Three of these, 120 degrees apart, hold up a vertical air tank whose drain cock is worked by hand underneath; 9,000 are needed a year. Heights are from the floor and radii from the tank's axis. The tank's bottom end has a straight side of 300 mm radius between 334 and 359 mm, with a girth weld directly above that must be left clear. Further in, out to a radius of 254 mm, it is a dome of 485 mm radius centred on the axis at 665 mm. Each leg is fixed to this steel end and bolted down by an M12 anchor at a radius of 270 mm. Full of test water, the tank puts 2.04 kN on each foot. Keep outside a radius of 120 mm, to leave room for the hand.

A single upright with a turned-in foot would have its load 33 mm off the strip's centre: 2,040 × 33 / 420 = 160 MPa in 70 × 6 mm bar, and it would sway easily. So the strip carries on past the foot and rises again to the dome, and the leg and tank form a triangle.

It is S355 flat bar, cropped, bent twice and pierced. The upright's inner face touches the straight side and ends at 340 mm, 19 mm below the weld groove. The other arm leans in by 16 degrees, which brings it to the dome within 6 degrees of square, so a plain cropped end fits. Being flat against a round tank, both ends stand up to 2 mm off at their corners, and the weld must fill that.

The bends have a 9 mm inside radius. They leave about 40 mm of flat foot, enough for a 14 mm hole and an M12 washer.

The model, in CadQuery:

```python
"""Leg."""

from math import asin, cos, degrees, radians, sin, sqrt, tan
import cadquery as cq

TANK_R = 300
SHELL_Z = 370  # its lower edge above the floor
CROWN_R = 485
KNUCKLE_R = 97
SKIRT = 36  # from the shell's edge to the knuckle
CROWN_ANGLE = degrees(asin((TANK_R - KNUCKLE_R) / (CROWN_R - KNUCKLE_R)))
CROWN_Z = SKIRT - (CROWN_R - KNUCKLE_R) * cos(radians(CROWN_ANGLE))  # the crown's centre, from the shell's edge
LEG_W, LEG_T, LEG_BEND_R = 70, 6, 9
LEG_H = SHELL_Z - 30
FOOT_L = 66
LEG_LEAN = 16
ANCHOR_D, ANCHOR_CIRCLE = 14, 540  # for M12 floor anchors
TOE_X = TANK_R + LEG_T
HEEL_X = TOE_X - FOOT_L


def slant_length():
    """From the heel of a leg, along its slanted arm, to the bottom head's crown."""
    lean, rise = radians(LEG_LEAN), SHELL_Z - CROWN_Z
    along = HEEL_X * sin(lean) + rise * cos(lean)
    across = HEEL_X * cos(lean) - rise * sin(lean)
    return along - sqrt(CROWN_R**2 - across**2)


lean, outer_r = radians(LEG_LEAN), LEG_BEND_R + LEG_T
tip = (HEEL_X - slant_length() * sin(lean), slant_length() * cos(lean))
inner_tip = (tip[0] + LEG_T * cos(lean), tip[1] + LEG_T * sin(lean))
inner_heel_x = HEEL_X + LEG_T * tan(radians(90 - LEG_LEAN) / 2)

leg = (
    cq.Workplane("XZ")
    .polyline([
        (TOE_X, LEG_H), (TOE_X, 0), (HEEL_X, 0), tip,
        inner_tip, (inner_heel_x, LEG_T), (TOE_X - LEG_T, LEG_T), (TOE_X - LEG_T, LEG_H),
    ])
    .close()
    .extrude(LEG_W / 2, both=True)
)
# the bends, inside and outside
leg = leg.faces("<Z[1]").edges("|Y").fillet(LEG_BEND_R)
leg = leg.faces("<Z").edges("|Y").fillet(outer_r)
leg = leg.faces("<Z").workplane(origin=(ANCHOR_CIRCLE / 2, 0, 0)).hole(ANCHOR_D, LEG_T)

result = leg
```
